This plate lies over a round robot base and carries everything above. Datum: base centre, front at -y, mm.

Below: six M4 standoffs at (±64, -116), (±140, -55), (±95, 115), with a closed lid 8 under the plate; a 30 mm cable sleeve at (-25, -3).

Above: M4 posts at (±124, -90), (±120, 100). Lift foot, M3, 58 x 30 about (0, -65), bringing up to 12 N m. Scanner, M3 from below, 44 square about (0, -130). Circuit board, M3, 60 x 110 about (-100, 5). Hub (±35, 48) and speaker (-75.3, 92.1), (-49.8, 108), M3 from below. Fuse holder, M3, (60, 72), (60, 142). Strapped boxes: 76 x 110 at (100, 10), 54 x 74 at (0, 122). Partition tabs 20 x 3 at (±65, -94.5).

Covers of 169.5 inner radius: M3 feet at (±154, -35), (±150.7, 40.4), (±40.4, 150.7); 4 mm pegs at (±44, -156). Two a year.

Nearly everything here is a hole at a given place, so a flat laser-cut plate does the job with no tooling. I use 5052 aluminium, 3.04 thick. That gives an M3 thread six turns, so the plate can be tapped directly.

Tapping matters because the lid is only 8 below: once the deck is on, nobody can hold a nut under a cover's foot. The lift's foot, the six cover feet and the fuse holder therefore get M3 threads. Scanner, circuit board, hub and speaker are fastened from below at the bench and get 3.4 clearance holes.

The disc's radius is 168.75, which leaves 0.75 inside the covers. The cable hole is 31, clear of the sleeve. Four slots beside the two boxes take 20 mm straps. The partition's slots are 0.25 larger than its tabs. Rounded windows under the circuit board and both strapped boxes save weight where nothing is screwed down. The area round the lift's foot gets no window, because that is where the bending comes in; only the cable hole, the partition's two slots and screw holes break it.

The model, in build123d:

```python
"""Deck."""

import math
from build123d import *

WALL = 2.5  # printed shells
THICK = 3.04
CLEAR = {2: 2.4, 2.2: 2.5, 2.5: 2.9, 2.9: 3.3, 3: 3.4, 4: 4.5}  # clearance holes
BASE_H = 90
COVER_R = 172  # the covers' outer radius
PILLARS = [(64, -116), (140, -55), (95, 115)]  # and their mirror images
CABLE_WELL, CABLE_WELL_D = (-25, -3), 31
BOARD_HOLES = (110, 60)
DECK_R = COVER_R - WALL - 0.75
DECK_TOP = BASE_H + THICK
POSTS = [(124, -90), (120, 100)]
SCANNER_Y = -130
SCANNER_PITCH = 44
DECK_BOARD = (-100, 5)
AUDIO, AUDIO_AT = (76, 110, 38), (100, 10)
ARM_PACK, ARM_PACK_AT = (54, 74, 54), (0, 122)  # four 26700 cells
BRIDGE, BRIDGE_AT, BRIDGE_FOOT = (44, 60, 40), (60, 107), 10  # beside that pack: it carries the pack's socket and fuses
HUB_AT = (0, 48)
HUB_PITCH = 70
SPEAKER_R = 118
SPEAKER_ANGLE = 122
SPEAKER_PITCH = 30
STRAP_W = 20
PARTITION_T = 3
PARTITION_Y = -94.5
PARTITION_TAB_X = 65
PARTITION_TAB_W = 20
DOME_FOOT = (154, -35)
DOME_PEG = (44, -156)
REAR_FOOT_R, REAR_FOOT_ANGLES = 156, (15, 75)
COLUMN_Y = -65
FOOT_HOLES = (58, 30)
SIDES = (1, -1)
CUT = Mode.SUBTRACT


def mirrored(points):
    return [(side * x, y) for x, y in points for side in SIDES]


def corners(size, middle=(0, 0)):
    return [(middle[0] + i * size[0] / 2, middle[1] + j * size[1] / 2) for j in SIDES for i in SIDES]


def polar(r, angle):
    return r * math.cos(math.radians(angle)), r * math.sin(math.radians(angle))


BRIDGE_SCREWS = [(BRIDGE_AT[0], BRIDGE_AT[1] + side * (BRIDGE[1] + BRIDGE_FOOT) / 2) for side in SIDES]
PARTITION_TABS = mirrored([(PARTITION_TAB_X, PARTITION_Y)])
DECK_BOARD_SCREWS = corners(BOARD_HOLES[::-1], DECK_BOARD)
FOOT_SCREWS = corners(FOOT_HOLES, (0, COLUMN_Y))
SCANNER_SCREWS = corners((SCANNER_PITCH, SCANNER_PITCH), (0, SCANNER_Y))
SPEAKER_AT = Rot(Z=SPEAKER_ANGLE) * Pos(SPEAKER_R, 0, DECK_TOP)
UNIT_SCREWS = [(HUB_AT[0] + side * HUB_PITCH / 2, HUB_AT[1]) for side in SIDES] + [tuple((SPEAKER_AT * Pos(0, side * SPEAKER_PITCH / 2)).position)[:2] for side in SIDES]
COVER_FEET = mirrored([DOME_FOOT, *(polar(REAR_FOOT_R, a) for a in REAR_FOOT_ANGLES)])
DECK_TAPS = {3: FOOT_SCREWS + COVER_FEET + BRIDGE_SCREWS}
PARTITION_SLOT = PARTITION_TAB_W + 0.25, PARTITION_T + 0.25

with BuildPart() as deck:
    with BuildSketch():
        Circle(DECK_R)
        for d, points in [(CLEAR[4], mirrored([*PILLARS, *POSTS, DOME_PEG])), (CLEAR[3], SCANNER_SCREWS + UNIT_SCREWS + DECK_BOARD_SCREWS), (CABLE_WELL_D, [CABLE_WELL]), *DECK_TAPS.items()]:
            with Locations(*points):
                Circle(d / 2, mode=CUT)
        for size, (x, y) in ((AUDIO, AUDIO_AT), (ARM_PACK, ARM_PACK_AT)):  # slots for the straps
            with Locations(*[(x + side * (size[0] / 2 + 1.75), y) for side in SIDES]):
                RectangleRounded(3.5, STRAP_W + 3, 1, mode=CUT)
        with Locations(DECK_BOARD, AUDIO_AT):  # lightening windows
            RectangleRounded(44, 86, 10, mode=CUT)
        with Locations(ARM_PACK_AT):
            RectangleRounded(32, 46, 10, mode=CUT)
        with Locations(*PARTITION_TABS):
            Rectangle(*PARTITION_SLOT, mode=CUT)
    extrude(amount=THICK)

result = deck.part
```
